A small touch display sits on the front of a benchtop lab robot. We need the frame that holds and surrounds it, 100 a year.

Datum is the display's centre on the flat sheet-metal front; x runs across, z up. The display is 46 mm wide, 60 mm high and 10 mm thick, with 2.5 mm corner radii. Behind it lies foam tape, 1 mm thick, which should end up squeezed to 0.7 mm. At least 41 x 55 mm of its face must stay visible.

M3 screws come through the sheet from inside at x ±29, z ±25 mm and stand 6 mm proud.

Neighbours limit the frame to x -36 mm on the left (a toggle switch), 38 mm above the centre and 42 mm below. The flat front itself ends 34 mm above the centre, where the sheet bends back with an outer radius of 4 mm. Fingers press the glass with about 1 N, often in gloves wet with 70% ethanol. No screw should show.

The frame has to clamp the display against the sheet and show nothing but a clean face. I mill it from a block of aluminium 6061-T6, 68 x 68 x 12 mm, and anodise it. At 100 a year that needs no mould.

The pocket at the back is 46.4 x 60.4 mm, 0.2 mm of play on each side. It is 10.7 mm deep: 10 for the display and 0.7 for the squeezed foam, which keeps the glass pressed forward without rattle. A 1.3 mm lip remains in front. It overlaps the display by 2.5 mm all round and leaves the 41 x 55 mm window. The 2.5 mm corners match the display and let a 4 mm cutter through.

The screws enter the side walls, which are 10.8 mm wide. Their blind M3 threads are 7.5 mm deep for 6 mm of screw, and 3.5 mm of metal stays in front of the drilled holes.

The frame is 68 mm high, so its top edge ends with the flat front, 34 mm above the centre. A frame 72 mm high would reach 2 mm further. The sheet bends away there and would leave a gap of up to 0.5 mm behind the top edge, which would show from above and catch ethanol. The 68 mm leave walls of 3.8 mm above and below the pocket.

CAD program (build123d, mm):

```python
"""Bezel, lying face up: y is the brief's z, and z points out from the sheet's front at z = 0."""

from build123d import *

WAY = {"+X": (1, 0, 0), "-X": (-1, 0, 0), "+Y": (0, 1, 0), "-Y": (0, -1, 0), "+Z": (0, 0, 1), "-Z": (0, 0, -1)}
PITCH = {2.5: 0.45, 3: 0.5, 4: 0.7, 5: 0.8, 6: 1, 8: 1.25, 10: 1.5}  # ISO metric coarse threads
CUT = Mode.SUBTRACT


def grid(firsts, seconds):
    return [(a, b) for a in firsts for b in seconds]


def about(middle, width):
    return middle - width / 2, middle + width / 2


def square(middle, a, b):
    return grid(about(middle[0], a), about(middle[1], b))


def on(side, level, spots):
    """Places on a face that looks toward side; each spot gives the two other coordinates."""
    k = "XYZ".index(side[1])
    x, y, z = WAY[side]
    return [Plane((*s[:k], level, *s[k:]), x_dir=(abs(z) - y, x, 0), z_dir=(x, y, z)).location for s in spots]


BEZEL = (68, 68, 12)  # its top edge ends with the sheet's flat front
DISPLAY = (46, 60, 10)
BEZEL_SCREWS, FOAM_T = square((0, 0), 58, 50), 0.7


def drill(places, d, depth=None):
    with Locations(places):
        Hole(d / 2, depth)


def tap(places, d, depth):
    """A blind thread, with its core hole two pitches deeper."""
    drill(places, d, depth)
    drill(places, d - PITCH[d], depth + 2 * PITCH[d])


with BuildPart() as p:
    with BuildSketch():
        RectangleRounded(*BEZEL[:2], 3)
        RectangleRounded(41, 55, 2.5, mode=CUT)
    extrude(amount=BEZEL[2])
    with BuildSketch():
        RectangleRounded(DISPLAY[0] + 0.4, DISPLAY[1] + 0.4, 2.5)
    extrude(amount=DISPLAY[2] + FOAM_T, mode=CUT)
    tap(on("-Z", 0, BEZEL_SCREWS), 3, 7.5)

result = p.part
```
